Close the underside of a tracked robot's hull and carry its equipment. Datum: centreline at the front axle; x sideways, y aft, in mm.

The frame's underside is 410 wide, from y −75 to 770. Its M5 threads:
- x ±198.65 at y −31, 130, 310, 430, 590, 752
- x ±50, ±120 at y −60
- x 0, ±110 at y 452.35, 763.65

Equipment threads:
- Flipper drive, M6: x −6, 22 at y ±31
- Battery trays, M4: x ±87, ±157 at y 285, 429
- Radio, M4: x 19, 181 at y 655, 725
- Contactors, M4: x 123, 179 at y 547, 619
- Circuit board, M3: x ±35, ±104 at y 511, 609; also (15, 557)

The flipper drive pushes fore and aft with 2.6 kN. Stair edges may bear right across the underside. Mud and rain. Room below the frame, screw heads apart: 4 mm. Track roller hangers lie flat on the frame's sides, at x ±205 and y 255, 375 and 495, and reach 23 mm below its underside. Sixty a year.

Every neighbour is flat, so this is a flat sheet with no bends. The frame around it gives the stiffness. I use 5052-H32 aluminium, 3.04 mm thick, which stands up to wet and road dirt and leaves about 1 mm of the room free.

The flipper drive sets the hardest local load: 2,600 N on four M6 screws is 2,600 / (4 × 6 × 3.04) = 36 MPa of bearing pressure, which is low for this alloy. A stair edge across the full width bears mainly on the side walls, so the sheet need not span it.

Laser cutting makes the outline and all 51 holes in one setting, so the patterns stay true to each other. The holes are plain clearance sizes: 5.5 for M5, 6.6 for M6, 4.5 for M4 and 3.4 for M3. The sheet is 408 wide and starts at y −68, which leaves 8 mm ahead of the front screws' centres. The corners have a 3 mm radius. Powder coat protects it.

The 29 equipment holes open into the hull, so their screws take bonded seals under the heads. Polyurethane sealant closes the seam between sheet and frame.

The roller hangers set the width. At 410 the sheet's edges would lie flush with the frame's sides, with no gap to the hangers. The coat, the cut's tolerance and 0.25 mm of play in the screw holes could then push an edge out under the hangers, which would sit askew. At 408 each edge is 1 mm in, and that still leaves 2.6 mm of metal outside the side screws' holes.

The part in CadQuery (millimetres):

```python
"""Floor. x and y run from the front axle's middle, but z runs up from the ground, 50 below the sheet."""

import cadquery as cq

SIDES = (1, -1)
CLEARANCE = {2: 2.4, 2.5: 2.9, 3: 3.4, 4: 4.5, 5: 5.5, 6: 6.6, 8: 9}
SHEET = 3.04
PLATE = 12.7
HALF_WIDTH = 205  # of the frame
EDGE_GAP = 1  # keeps the sheet's edges clear of the roller hangers on the frame's sides
NOSE = -80
STERN = 770
BELLY = 50
BULKHEAD = 446
WALL_MIDDLE, STERN_MIDDLE, BULKHEAD_MIDDLE = HALF_WIDTH - PLATE / 2, STERN - PLATE / 2, BULKHEAD + PLATE / 2
BAY_X = 122
BAY_Y = 357
BATTERY = (110, 130, 159)
MAIN_BOARD_AT = (0, 560)
MAIN_BOARD = (220, 110)
STUD_POST = (15, -3)  # the standoff between the board's two power studs
CONTACTORS = [(151, 547), (151, 619)]
CONTACTOR_FOOT = (68, 7)
RADIO_AT = (100, 690)
RADIO = (150, 90, 42)


def grid(width, length, centre=(0, 0)):
    return [(centre[0] + a * width / 2, centre[1] + b * length / 2) for a in SIDES for b in SIDES]


def paired(spots):
    return [(side * x, y) for x, y in spots for side in SIDES]


FLOOR_ROW = (-31, 130, 310, 430, 590, 752)
CROSS_ROW = (-110, 0, 110)
NOSE_FLOOR_SCREWS = [(x, -60) for x in (-120, -50, 50, 120)]
CROSS_FLOOR_SCREWS = [(x, y) for x in CROSS_ROW for y in (BULKHEAD_MIDDLE, STERN_MIDDLE)]
FLOOR_SCREWS = paired([(WALL_MIDDLE, y) for y in FLOOR_ROW]) + NOSE_FLOOR_SCREWS + CROSS_FLOOR_SCREWS
TRAY_SCREWS = grid(70, BATTERY[1] + 14)
MAIN_BOARD_SCREWS = grid(MAIN_BOARD[0] - 12, MAIN_BOARD[1] - 12) + grid(70, MAIN_BOARD[1] - 12) + [STUD_POST]
CONTACTOR_SCREWS = paired([(CONTACTOR_FOOT[0] / 2 - 6, 0)])
RADIO_SCREWS = grid(RADIO[0] + 12, RADIO[1] - 20)
FLIPPER_WORM_X, FLIPPER_FOOT_SCREWS = 6, grid(62, 28, (0, 2))


def make_floor():
    return (
        cq.Workplane("XY", origin=(0, NOSE + 12, BELLY))
        .box(2 * (HALF_WIDTH - EDGE_GAP), STERN - (NOSE + 12), SHEET, centered=(True, False, False))
        .edges("|Z")
        .fillet(3)
        .faces(">Z")
        .workplane(origin=(0, 0, 0))
        .pushPoints(FLOOR_SCREWS)
        .hole(CLEARANCE[5])
        .pushPoints([(FLIPPER_WORM_X + z, y) for y, z in FLIPPER_FOOT_SCREWS])
        .hole(CLEARANCE[6])
        .pushPoints(paired([(BAY_X + x, BAY_Y + y) for x, y in TRAY_SCREWS]))
        .hole(CLEARANCE[4])
        .pushPoints([(RADIO_AT[0] + x, RADIO_AT[1] + y) for x, y in RADIO_SCREWS])
        .hole(CLEARANCE[4])
        .pushPoints([(MAIN_BOARD_AT[0] + x, MAIN_BOARD_AT[1] + y) for x, y in MAIN_BOARD_SCREWS])
        .hole(CLEARANCE[3])
        .pushPoints([(a + x, b + y) for a, b in CONTACTORS for x, y in CONTACTOR_SCREWS])
        .hole(CLEARANCE[4])
    )


result = make_floor()
```
